- Closes the top of a robot's pedestal and gives it a clean edge. People lean and step on it.
- It lies on a 20 mm steel top plate, 512 square, which can be tapped where needed.
- Datum: pedestal centre, y to the rear. The side panels end under a 522 square with 45 mm corners cut off.
- Four welded pads, Ø54 and 4 high, stand at (±130, 108) and (±130, −152). They carry the robot, which must not rest on this part. Leave room for their welds.
- Two Ø12 dowels pass at (±139, −22).
- An earth terminal at (60, 205) sits on the bare plate and needs Ø45. A cable coupling, 23 across its corners, screws into the plate at (−78, 218).
- The robot's connector box covers x ±83 from y 118, and up to x ±120 from y 176 to the rear edge.
- 150 a year.

The top plate underneath carries any weight, so this is only a skin: 3 mm S235, laser-cut and powder coated. At 3 mm it stays 1 mm below the pads' tops, and the robot cannot touch it.

The outline is the 522 square with its 45 mm corners, flush with the panels. The pads get Ø64 openings, 5 mm clear all round for the welds. The dowels get Ø13, so they locate the robot and not the sheet. The earth terminal has a Ø52 opening and the coupling Ø30, so both seat on the thick plate.

Fifteen M8 button-head screws hold the sheet flat round its edge, in Ø9 holes. The middle of the rear edge has none, because the connector box covers it. Hands meet the edges, so they are broken before coating.

The model, in FreeCAD:

```python
"""Deck."""

import FreeCAD as App
import Part
from FreeCAD import Vector


def corners(x, y, about=(0, 0)):
    return tuple((about[0] + i * x, about[1] + j * y) for i, j in ((1, 1), (-1, 1), (-1, -1), (1, -1)))


ON_DECK = (0, -22)  # where the swivel axis stands
DECK_HALF = 261
DECK_CUT = 45
DECK_T = 3
MOUNT_PAD_ROOM = 64
FOOT_BOLTS, BASE_DOWELS, BASE_DOWEL = 260, ((139, 0), (-139, 0)), 12
DECK_SCREWS = (*corners(205, 205), *corners(135, 218), *corners(218, 135), (218, 0), (-218, 0), (0, -218))
DECK_SCREW_ROOM = 9  # clearance for M8
STOP_SOCKET_SPOT = (-78, 218)
STOP_SOCKET_ROOM = 30
EARTH_SCREW, EARTH_ROOM = (60, 205), 52  # on a bare spot of the top plate, inside the connector box


def moved_spots(spots, by):
    return tuple((x + by[0], y + by[1]) for x, y in spots)


def cut_square(half, corner):
    """The corners of a square with chamfered corners."""
    a, b = half, half - corner
    return [(a, -b), (a, b), (b, a), (-b, a), (-a, b), (-a, -b), (-b, -a), (b, -a)]


MOUNT_SPOTS = moved_spots(corners(FOOT_BOLTS / 2, FOOT_BOLTS / 2), ON_DECK)


def holes(spots, d):
    return [Part.makeCylinder(d / 2, DECK_T + 2, Vector(x, y, -1)) for x, y in spots]


def plate(points, thickness, cutters):
    points = [Vector(x, y, 0) for x, y in points]
    sheet = Part.Face(Part.makePolygon(points + points[:1])).extrude(Vector(0, 0, thickness))
    return sheet.cut(cutters)


result = plate(cut_square(DECK_HALF, DECK_CUT), DECK_T, [
    *holes(DECK_SCREWS, DECK_SCREW_ROOM),
    *holes(MOUNT_SPOTS, MOUNT_PAD_ROOM),
    *holes([EARTH_SCREW], EARTH_ROOM),
    *holes([STOP_SOCKET_SPOT], STOP_SOCKET_ROOM),
    *holes(moved_spots(BASE_DOWELS, ON_DECK), BASE_DOWEL + 1),
])
Part.show(result)
```
